Design the support for the fixed contact of a small breaker pole. It also has to lead the arc off that contact toward the splitter plates below.

Positions: x forward from the rail's face, y up from the case's lower end.
- Contact tip: 4 × 4 × 1 mm, centred at x = 24.6, with its upper face at y = 44.
- Support: a steel yoke with its top at y = 42, flat from x = 29.5 forward. A magnet core's head on the yoke begins at x = 33.3. The yoke's rear face is at x = 27.5.
- Splitter plates end at y = 35, below the contact.
- The arc's other end runs down a strip at x = 3.4.
- Width: 6.4 mm between case posts at x = 26.2 to 27.4.
- The moving contact presses down with 4.3 N.
- Rated 2 A; the prospective fault current is 15 kA.
- The product uses three, so 900,000 are needed each year.

Contact seat and arc horn are one strip here, so the arc has no joint to cross as it leaves the tip. The strip is 1 mm copper, formed in a progressive die and silver plated. Copper carries the current with little loss and spreads the arc's heat.

- **Seat:** the upper leg lies flat on the yoke, which puts the 1 mm tip's face at y = 44. It ends at x = 33, 0.3 mm before the core's head, and overlaps the yoke's flat by 3.5 mm for brazing.
- **Strength:** the tip overhangs the yoke's flat by 4.9 mm. 4.3 N × 4.9 mm on a 1 mm³ section is 21 MPa, which copper softened by brazing still carries.
- **Horn:** behind the tip the strip turns down, then runs forward and down at 20°. The arc's foot can follow it round to a point about 1 mm above the plates and 0.8 mm from the yoke, where the arc can pass on.
- **Width:** 6 mm, to pass between the posts.
- **Bends:** 1 mm inside radius, equal to the thickness.

CAD program (OpenSCAD, mm):

```openscad
// Contact carrier.

$fn = 96;

BEND_R = 1;
CARRIER = [[33, 42.5], [21, 42.5], [21, 38.5], [26.5, 36.5]];
CARRIER_T = 1;
CARRIER_WIDTH = 6;

function unit(v) = v / norm(v);
function left(v) = [-v.y, v.x];

// One side of the strip: the line with bends of radius r, shifted d to its left
function side(line, r, d) =
    let (n = len(line) - 1)
    concat(
        [line[0] + d * left(unit(line[1] - line[0]))],
        [for (i = [1 : n - 1])
            let (
                u = unit(line[i] - line[i - 1]),
                v = unit(line[i + 1] - line[i]),
                s = sign(cross(u, v)),
                turn = acos(u * v),
                centre = line[i] - r * tan(turn / 2) * u + s * r * left(u),
                steps = ceil(turn * $fn / 360)
            )
            for (k = [0 : steps])
                let (a = atan2(u.y, u.x) + s * turn * k / steps)
                centre + (d - s * r) * [-sin(a), cos(a)]],
        [line[n] + d * left(unit(line[n] - line[n - 1]))]
    );

module strip_section(line, t) {
    a = side(line, BEND_R + t / 2, t / 2);
    b = side(line, BEND_R + t / 2, -t / 2);
    polygon(concat(a, [for (i = [len(b) - 1 : -1 : 0]) b[i]]));
}

module strip(line, t, width) {
    linear_extrude(height = width, center = true)
        strip_section(line, t);
}

strip(CARRIER, CARRIER_T, CARRIER_WIDTH);
```
